Carries a floor robot's wet mop pad under its water tank and shakes it sideways. One per robot, 60,000 a year.

Datum: x from the centreline to the robot's left, y from the robot's front, heights above the floor.

- Pad with hook tape: 4.5 thick, at least 250 wide.
- Tank underside at 10, with a 30 mm round recess about (4.5, 264), roof at 12. In it two 4 mm screw heads, at x -8 and 17, hang down to 10.3. The plate floats 1.5 down and 2 up.
- Four 5 mm posts at (±60, 256) and (±60, 292) end at 8.4 with 7 mm washers. Each stands in a well, 17.6 (x) × 14, roof at 19.
- Round each post a 9 mm spring, 0.6 N at 7.5 long.
- Drive: a 15 mm square shoe, underside at 6.6, circling 1 mm about (4.5, 264) at 30 Hz, up to 6 N.
- Water drips at y 240, x ±17, ±51, ±85.
- Keep clear: wheel wells to y 216, drop sensors at (±113.5, 273), rear support within x ±30 from y 303, belly cover within x ±11 to y 225, and from 8.5 up within x ±15 to y 229.

This is a wide, thin plate with many small features on top, all drawn one way: an ABS moulding, parted at its top face.

The plate is 1.8 thick, with its underside at 4.5. It spans 293 mm and is notched for the sensors, the rear support and the belly cover. Behind y 240 a 1.4 rim stiffens it and ends at 7.8, so it still clears the tank when the plate rises by 2.

Over each post stands a hat that reaches into the well and seats the spring at 11.5. Its hole is 7.6 × 5.3, long enough for 1 mm of travel each way but close across it. The washer catches the hat after 1.5 mm of drop.

The shoe runs in a raised slot, 15.15 wide all through and 17.6 long. It pushes the plate sideways and slides freely along the slot.

Six oval openings with low walls catch the drips and lead them to the pad. A bevel at the front edge helps the plate over small steps.

CAD program (CadQuery, mm):

```python
"""Mop plate."""

import math
import cadquery as cq

WIDTH = 325
BELLY = 10
CHANNEL = [(22, 151.5, 2), (22, 169, 12), (15, 185, 12), (15, 229, 2)]
CRANK = (4.5, 264)
THROW = 1
SHOE = 15
CRANK_ROOF = BELLY + 2
PLATE_DROP, PLATE_RISE = 1.5, 2  # the plate floats on four springs, which with its weight press the pad on the floor with 2.4 to 3.7 N
MOP_SPRING_D = 9
GUIDES, GUIDE_D, GUIDE_Z = [(x, y) for x in (-60, 60) for y in (256, 292)], 5, 8.4
HAT_Z = GUIDE_Z + PLATE_DROP + 1.6
DRIP_Y = 240
DRIPS = [34 * (k - 2.5) for k in range(6)]
PILE_T, BACKING_T, TAPE, PLATE_T = 1.5, 2, (50, 16, 1), 1.8
PLATE_Z = PILE_T + BACKING_T + TAPE[2]
PLATE = [(141, 219, 4), (141, 236, 1), (146.5, 238, 1), (138.8, 256, 6), (113.5, 257.5, 14), (96, 275, 14), (96, 301.5, 7), (73, 316.3, 120), (47.5, 326.5, 8), (30.7, 301.5, 12)]


def both(half):
    """A symmetric outline from the corners of its left half."""
    return [*half, *[(-x, y, r) for x, y, r in reversed(half)]]


def outline(corners, z):
    """A closed outline at height z through rounded corners (x, y, radius)."""
    points = [cq.Vector(x, y) for x, y, _ in corners]
    sketch = cq.Workplane("XY", origin=(0, 0, z))
    for k, (p, (_, _, r)) in enumerate(zip(points, corners)):
        back = (points[k - 1] - p).normalized()
        on = (points[(k + 1) % len(points)] - p).normalized()
        half = back.getAngle(on) / 2
        start = p + back * (r / math.tan(half))
        middle = p + (back + on).normalized() * (r / math.sin(half) - r)
        end = p + on * (r / math.tan(half))
        sketch = sketch.lineTo(start.x, start.y) if k else sketch.moveTo(start.x, start.y)
        sketch = sketch.threePointArc((middle.x, middle.y), (end.x, end.y))
    return sketch.close()


def level(z):
    return cq.Workplane("XY", origin=(0, 0, z))


def slot(grow):
    return (
        cq.Sketch()
        .rect(SHOE + 0.15 + 2 * grow, SHOE + 2 * THROW + 0.6 + 2 * grow)
        .vertices()
        .fillet(1 + grow)
    )


top, front, free = PLATE_Z + PLATE_T, PLATE[0][1], BELLY - PLATE_RISE - 0.2

plate = outline(both(PLATE), PLATE_Z).extrude(PLATE_T)
rim = (
    outline(both(PLATE), top)
    .extrude(free - top)
    .cut(outline(both(PLATE), top).offset2D(-1.4, "intersection").extrude(free - top))
    .intersect(
        cq.Workplane("XY", origin=(0, PLATE[2][1] + 2, 0))
        .box(2 * WIDTH, WIDTH, BELLY, centered=(True, False, False))
    )
)
plate = plate.union(rim)

# A bevel at its leading edge, and a notch that clears the belly cover
bevel = (
    cq.Workplane("YZ")
    .polyline([(front - 1, PLATE_Z + 1.5), (front + 2, PLATE_Z), (front - 1, PLATE_Z)])
    .close()
    .extrude(WIDTH, both=True)
)
notch = (
    cq.Workplane("XY", origin=(0, front - 5, PLATE_Z))
    .box(28, CHANNEL[-1][1] - 2.5 - (front - 5), PLATE_T, centered=(True, False, False))
    .edges("|Z")
    .fillet(3)
)
plate = plate.cut(bevel).cut(notch)

# Hats that slide on the guide posts and seat the springs, the slot of the cam's shoe, and holes through which the water drips on the pad
plate = (
    plate
    .union(level(top).pushPoints(GUIDES).slot2D(15, 13).extrude(HAT_Z - top, taper=5))
    .union(
        level(HAT_Z)
        .pushPoints(GUIDES)
        .circle((MOP_SPRING_D + 2.6) / 2)
        .circle((MOP_SPRING_D + 0.4) / 2)
        .extrude(1.2)
    )
    .cut(level(PLATE_Z).pushPoints(GUIDES).slot2D(11.4, 9.4).extrude(GUIDE_Z + PLATE_DROP - PLATE_Z, taper=5))
    .cut(
        level(GUIDE_Z)
        .pushPoints(GUIDES)
        .slot2D(GUIDE_D + 2 * THROW + 0.6, GUIDE_D + 0.3)
        .extrude(HAT_Z - GUIDE_Z)
    )
)
plate = (
    plate
    .union(
        cq.Workplane("XY", origin=(*CRANK, top))
        .placeSketch(slot(1.5))
        .extrude(CRANK_ROOF - PLATE_RISE - 0.4 - top, taper=1)
    )
    .cut(
        cq.Workplane("XY", origin=(*CRANK, PLATE_Z))
        .placeSketch(slot(0))
        .extrude(CRANK_ROOF - PLATE_Z)
    )
)
drips = [(x, DRIP_Y) for x in DRIPS]
plate = (
    plate
    .union(level(top).pushPoints(drips).slot2D(10.4, 8.4).extrude(free - top))
    .cut(level(free).pushPoints(drips).slot2D(8, 6).extrude(PLATE_Z - free, taper=3))
)

result = plate
```
